Each of 60 underwater lamps a year needs a housing that stays dry at 15 bar and passes the heat of 25 W of LEDs to the water. From the lamp's axis and the window's seat: the window and a rear cap are each held by ten M3 screws, three a side at 17.5 mm out and 15 mm apart, and two each above and below at 26.5 mm, standing 8 mm off the axis in front and 4 mm behind; a bracket grips the top and bottom faces, 62 mm apart, with M3 screws 10 mm either side of the axis and 12 mm behind the seat. Inside go an LED board of 20 x 39 mm, 6.1 mm high with its lenses and thermal pad and held by M2 screws 16.3 mm above and below the axis, and behind it a driver of 12 x 20 x 31 mm, joined to it by two wires, with a cap that enters by 2 mm.

I mill the body from a solid block of 6061, since it must be both pressure wall and heat sink. It is 44 x 62 x 57 mm and anodised.

Two rooms of 21 x 40 mm are cut from the ends. The front one is 7 mm deep, which leaves 0.9 mm over the lenses. The rear one is 38 mm: 31 for the driver, 2 for the cap and 5 for wire. Between them stands a 12 mm web. The LED board is screwed to it, so heat goes straight into the walls. A 7 mm hole lets the wires through.

The bracket's threads enter beside this web, where no room lies behind them. They also pass 2.5 mm behind the ends of the window's screw holes.

The side walls are 11.5 mm thick. Pressure would allow less: 1.5 x 40² / (2 x 11.5²) = 9 MPa. The width is needed for a 2.1 mm seal groove inside the ring of screws at each end.

The part in CadQuery (millimetres):

```python
"""Lamp body: z points forward along the lamp's axis, y up, and the window's seat is at z = 0."""

import cadquery as cq

PITCH = {2: 0.4, 2.5: 0.45, 3: 0.5, 4: 0.7, 5: 0.8, 6: 1, 8: 1.25, 10: 1.5}  # ISO metric coarse
SIDES = (1, -1)  # both ways from the axis
LAMP_Y = -182  # the window's seat, measured along the vehicle toward its stern, not up
LAMP = (44, 62)
LAMP_R = 10
LAMP_L = 57
LAMP_SCREWS, LAMP_CAP_SCREWS = ([(s * 17.5, z) for s in SIDES for z in (-15, 0, 15)] + [(x, s * 26.5) for s in SIDES for x in (-step, step)] for step in (8, 4))
LAMP_ROOM, LAMP_ROOM_R, LED_DEEP, DRIVER_DEEP, LED_WIRE, LED_WIRE_D = (21, 40), 5.5, 7, 38, (5.5, 0), 7
LAMP_SEAL = (26, 45)
LAMP_SEAL_R = 8
LAMP_GROOVE = (2.1, 1.15)
LAMP_THREAD = (3, 7)
LED_THREAD = (2, 5.5)
LED_SCREW = 16.3
BRACKET_Y = -170  # the bracket's screws, measured as LAMP_Y is
BRACKET_SCREW = 10


def tapped(part, plane, points, d, depth):
    """A blind thread; its drill goes two pitches further."""
    return (
        part.copyWorkplane(cq.Workplane(plane))
        .pushPoints(points)
        .hole(d, depth)
        .pushPoints(points)
        .hole(d - PITCH[d], depth + 2 * PITCH[d])
    )


def facing(origin, way):
    """A plane whose z points that way."""
    return cq.Plane(origin=origin, xDir=(1, 0, 0), normal=way)


BRACKET_HALF = LAMP[1] / 2
BRACKET_Z = LAMP_Y - BRACKET_Y
LED_SCREWS = [(0, s * LED_SCREW) for s in SIDES]


def rounded_block(plane, size, r, deep, grow=0):
    return (
        cq.Workplane(plane)
        .rect(size[0] + 2 * grow, size[1] + 2 * grow)
        .extrude(-deep)
        .edges("|Z")
        .fillet(r + grow)
    )


def lamp_groove(plane):
    wide, deep = LAMP_GROOVE
    outer = rounded_block(plane, LAMP_SEAL, LAMP_SEAL_R, deep, wide / 2)
    return outer.cut(rounded_block(plane, LAMP_SEAL, LAMP_SEAL_R, deep, -wide / 2))


FRONT = facing((0, 0, 0), (0, 0, 1))
BACK = facing((0, 0, -LAMP_L), (0, 0, -1))

body = rounded_block(FRONT, LAMP, LAMP_R, LAMP_L)
for end, deep, screws in ((FRONT, LED_DEEP, LAMP_SCREWS), (BACK, DRIVER_DEEP, LAMP_CAP_SCREWS)):
    body = body.cut(rounded_block(end, LAMP_ROOM, LAMP_ROOM_R, deep)).cut(lamp_groove(end))
    body = tapped(body, end, screws, *LAMP_THREAD)

body = body.copyWorkplane(cq.Workplane(FRONT)).pushPoints([LED_WIRE]).hole(LED_WIRE_D)
body = tapped(body, facing((0, 0, -LED_DEEP), (0, 0, 1)), LED_SCREWS, *LED_THREAD)
for s in SIDES:
    side = facing((0, s * BRACKET_HALF, BRACKET_Z), (0, s, 0))
    body = tapped(body, side, [(-BRACKET_SCREW, 0), (BRACKET_SCREW, 0)], *LAMP_THREAD)

result = body
```
